When the drone's front feet drag on landing, the metal seat of the leg tries to rock and lift or press its two forward arms. I need a brace over each arm, tying it to the structure above.

Datum: the front face of an upright plywood frame, and the top of the arm. The arm runs 55 mm forward from the leg's middle, which is 2 mm behind that face, and is 10 mm wide at its tip. The frame is 4 mm thick and has a wide window from 13.5 to 47.5 mm above the arm. A 3 mm plywood tray lies with its underside 58.5 mm above the arm. It has a slot 16.6 mm long and 6.6 mm wide, centred 17 mm ahead of the frame. Batteries stand on the tray, so nothing may rise above it.

Load: 450 N up or down near the arm's tip. Everything is glued. 300 a year.

A flat web in the plane of the load does this with the least material, so I laser-cut it from 6 mm birch plywood, which also suits the tray's slot.

Its foot runs 53 mm along the arm, right to the tip, and gives about 320 mm² of glue. At the front the web is only 5 mm high, and from there its edge slopes back to the tray, 34 mm ahead of the frame. At the frame it is 58 mm high. There 450 N x 50 mm makes 22.5 N m on a section modulus of 3,360 mm³, or 7 MPa, which is little for birch.

Two tenons set its place. One, 33.4 mm high, enters the frame's window and fixes the height. The other, 16 mm long, fills the tray's slot and ends flush with its upper face, clear of the batteries. Both have 0.6 mm of play for the glue and for the tolerance of the bonded frames.

The part in FreeCAD (millimetres):

```python
"""Leg knee. It stands on an arm of the front hard point, with a tenon in the bay frame's lower window and one in the battery tray.

x runs forward from the frame's front face and y upward; the top of the arm lies at y = -126.5."""

import FreeCAD as App
import Part
from FreeCAD import Vector

BOND = 0.1
PLY_THIN, PLY, PLY_THICK = 3, 4, 6
POD_WALL = 1.5
BELLY_Z = -134
HARD_POINT = (80, 26, 6)
FORK_REACH = 55
KNEE_TOE, KNEE_HEAD, KNEE_TENON, KNEE_PLAY = 5, 34, 16, 0.6
BAY_WINDOWS = [(-42, 170, 30), (-96, 130, 34)]  # z, width, height
FLOOR_Z = BELLY_Z + POD_WALL + HARD_POINT[2]
BATTERY_Z = -68


def flat(thickness):
    """The underside of a plate that lies evenly about z = 0."""
    return -thickness / 2


foot, head, toe, (window_z, _, window_h) = FLOOR_Z + BOND, BATTERY_Z - BOND, FORK_REACH - PLY / 2, BAY_WINDOWS[1]
tenon_h = window_h - KNEE_PLAY
outline = [
    (BOND, foot),
    (toe, foot),
    (toe, foot + KNEE_TOE),
    (KNEE_HEAD, head),
    # tenon in the battery tray
    (KNEE_HEAD / 2 + KNEE_TENON / 2, head),
    (KNEE_HEAD / 2 + KNEE_TENON / 2, head + PLY_THIN),
    (KNEE_HEAD / 2 - KNEE_TENON / 2, head + PLY_THIN),
    (KNEE_HEAD / 2 - KNEE_TENON / 2, head),
    (BOND, head),
    # tenon in the bay frame's lower window
    (BOND, window_z + tenon_h / 2),
    (-PLY, window_z + tenon_h / 2),
    (-PLY, window_z - tenon_h / 2),
    (BOND, window_z - tenon_h / 2),
]
points = [Vector(x, y, flat(PLY_THICK)) for x, y in outline]
knee = Part.Face(Part.makePolygon(points + points[:1])).extrude(Vector(0, 0, PLY_THICK))

result = knee
Part.show(result)
```
